Cooling air enters a patrol robot through its sloping aluminium chin, low over the road. A screen is needed on the chin's inner face.
- From the middle of the screen, the chin has six windows in a row, 51 apart, each 27 wide and 30 high.
- Its flat inner face is 68 high, 30.7 of it above the screen's middle, and 498 wide.
- A speaker sits behind the two middle windows. Its M4 screws come through the chin 51 to either side of the middle.
- Filter mats, 44 high, are stuck behind the other windows.
- Keep out twigs and stones over 4 mm, yet leave two fifths of each window open.
- Spray and road salt; no load beyond flying grit. 100 a year.

The screen carries nothing, so I make it thin: 1.21 mm 5052 sheet, cut flat by laser and welded to the chin, which is also aluminium. One plate of 306 by 44 covers all six windows. It overlaps them by 7 mm above and below, and gives the mats a flat back over their full height.

Behind each window lie five slots, 27 long and 3 wide, 6 apart. A 4 mm stone can't pass, and the bars between are 3 mm, still firm over that length. The slots open 395 of the window's 800 mm², just under half.

The slots stop at the windows' edges, so 24 mm of plain sheet stays between the groups. The two 4.5 mm holes for the speaker's screws sit there.

The part in FreeCAD (millimetres):

```python
"""Chin grille."""

import FreeCAD as App
import Part
from FreeCAD import Vector

THIN = 1.21
CLEAR = {1.6: 1.8, 2.5: 2.9, 3: 3.4, 4: 4.5, 5: 5.5, 6: 6.6, 8: 9, 10: 11}  # ISO 273
CHIN_SLOT, CHIN_SLOTS, CHIN_PITCH = (27, 30), 6, 51


def slot_overall(length, width, height):
    """Slot along x, centred on the origin, rising from z = 0."""
    r = width / 2
    x = length / 2 - r
    wire = Part.Wire([
        Part.LineSegment(Vector(-x, -r, 0), Vector(x, -r, 0)).toShape(),
        Part.Arc(Vector(x, -r, 0), Vector(x + r, 0, 0), Vector(x, r, 0)).toShape(),
        Part.LineSegment(Vector(x, r, 0), Vector(-x, r, 0)).toShape(),
        Part.Arc(Vector(-x, r, 0), Vector(-x - r, 0, 0), Vector(-x, -r, 0)).toShape(),
    ])
    return Part.Face(wire).extrude(Vector(0, 0, height))


length, width = CHIN_SLOTS * CHIN_PITCH, CHIN_SLOT[1] + 14
grille = Part.makeBox(length, width, THIN, Vector(-length / 2, -width / 2, -THIN))
grille = grille.makeFillet(3, [e for e in grille.Edges if e.BoundBox.ZLength > THIN / 2])

slot = slot_overall(CHIN_SLOT[0], 3, THIN + 2)
cuts = []
for i in range(CHIN_SLOTS):
    x = (i - (CHIN_SLOTS - 1) / 2) * CHIN_PITCH
    for j in range(5):
        cuts.append(slot.translated(Vector(x, (j - 2) * 6, -THIN - 1)))
for x in (-CHIN_PITCH, CHIN_PITCH):
    cuts.append(Part.makeCylinder(CLEAR[4] / 2, THIN + 2, Vector(x, 0, -THIN - 1)))

result = grille.cut(cuts)
Part.show(result)
```
